Please design the front body of the MPO plug at the inner end of a fibre cassette's harness. Distances run from the optical plane, plug mated.

- Port (IEC 61754-7): guide 8.64 x 5.15, keyway 2.65 wide and 3.3 up from the axis. Two sprung hooks, 2 high and 8.54 apart, catch the plug's sides at 8.3. They must let go when uncovered and pulled.
- Ferrule: 6.4 x 2.5, with a collar 7 x 3.1 from 6 to 9. Unplugged, it moves 0.7 forward and must stop.
- Sliding sleeve: bore 8.8 x 5.15, front face at 9.1, where a stop is needed. It slides back 2.4.
- Rear body: 7 x 3.1 inside, flange face at 23.4. Two barbs, 3.4 wide, reach 2.05 above and below the axis, rear faces at 11.5. They bend inward. Springs push it out with up to 17 N.

Humidity to 85%, V-0 plastic, 50,000 a year.

Everything here is a thin wall between a ferrule and a port, and the catch at 8.3 must not creep with moisture. PBT-GF30 V0 suits, in a precision mould parted across the width, with a core from each end.

The outside is 8.44 x 4.95. Ridges, 9.54 across, ramp up from 4.5 to spread the hooks. Their rear faces slope, so the hooks hold while something backs them and let go once it is gone.

The key is 2.45 wide and does two jobs: it admits the plug one way up, and its rear end at 9.1 stops the sleeve.

Inside, the room steps from 6.6 x 2.7 to 7.1 x 3.3 at 5.3, which stops the ferrule's collar after its 0.7 mm. Behind the port the sides widen to 8.6, for a wall of 0.75 beside the 7.1 room. Windows 3.8 wide end at 11.5, where the barbs catch by 0.4 mm.

CAD program (CadQuery, mm):

```python
"""MPO housing."""

import cadquery as cq

PLAY, GAP, LEAD = 0.1, 0.2, 0.2  # clearance a side in a guide, overtravel of a snap or clearance of a loose fit, lead-in
LC_CORNER = 0.4
SNAP_L = 1.5
MPO_NECK, MPO_RIDGE, MPO_H, MPO_FRONT, MPO_CATCH = 8.44, 9.54, 4.95, 0.3, 8.3
KEY_W = 2.45
KEY_H = 0.75
MT_W = 6.4
MT_H = 2.5
MT_FLOAT = 0.7
CLAW_L = 1.8
CATCH_SLOPE = 0.15
RIDGE_Z = 4.5
RIDGE_H = 2.8
KEY_L = 8
SLEEVE_Z = 9.1
SLEEVE_END = 21
SLEEVE_TRAVEL = 2.4
MT_COLLAR_W = 7
MT_COLLAR_H = 3.1
MT_COLLAR_Z = 6
RIBBON_W = 3.4
TAIL_W = 8.6
MPO_SNAP_Z = 11.5
MPO_END = SLEEVE_END + SLEEVE_TRAVEL
UP = (True, True, False)
RAISED = (True, False, False)

neck, ridge = MPO_NECK / 2, MPO_RIDGE / 2
housing = (
    cq.Workplane("XY", origin=(0, 0, MPO_FRONT))
    .box(MPO_NECK, MPO_H, MPO_END - GAP - MPO_FRONT, centered=UP)
    .edges("|Z").fillet(LC_CORNER)
    .faces("<Z").edges().chamfer(LEAD)
)
tail = cq.Workplane("XY", origin=(0, 0, SLEEVE_Z + GAP)).box(
    TAIL_W, MT_COLLAR_H + 2 * LC_CORNER, MPO_END - SLEEVE_Z - 2 * GAP, centered=UP
)
# Key, whose rear end stops the sleeve
key = cq.Workplane("XY", origin=(0, MPO_H / 2, SLEEVE_Z - KEY_L)).box(KEY_W, KEY_H, KEY_L, centered=RAISED)
# Ridges, sloped behind so that the claws let go once the sleeve is off them
side = [
    (neck, RIDGE_Z),
    (ridge, MPO_CATCH - CLAW_L),
    (ridge, MPO_CATCH - CATCH_SLOPE),
    (neck, MPO_CATCH + CATCH_SLOPE),
]
ridges = (
    cq.Workplane("XZ")
    .polyline(side + [(-x, z) for x, z in reversed(side)])
    .close()
    .extrude(RIDGE_H / 2, both=True)
)
housing = housing.union(tail).union(key).union(ridges)

# Stepped room for the ferrule, and windows for the rear body's barbs
ferrule = cq.Workplane("XY").box(MT_W + 2 * PLAY, MT_H + 2 * PLAY, MPO_END, centered=UP)
collar = cq.Workplane("XY", origin=(0, 0, MT_COLLAR_Z - MT_FLOAT)).box(
    MT_COLLAR_W + PLAY, MT_COLLAR_H + 2 * PLAY, MPO_END, centered=UP
)
windows = cq.Workplane("XY", origin=(0, 0, MPO_SNAP_Z - SNAP_L - 2 * GAP)).box(
    RIBBON_W + 2 * GAP, MPO_H, SNAP_L + 2 * GAP, centered=UP
)

result = housing.cut(ferrule).cut(collar).cut(windows)
```
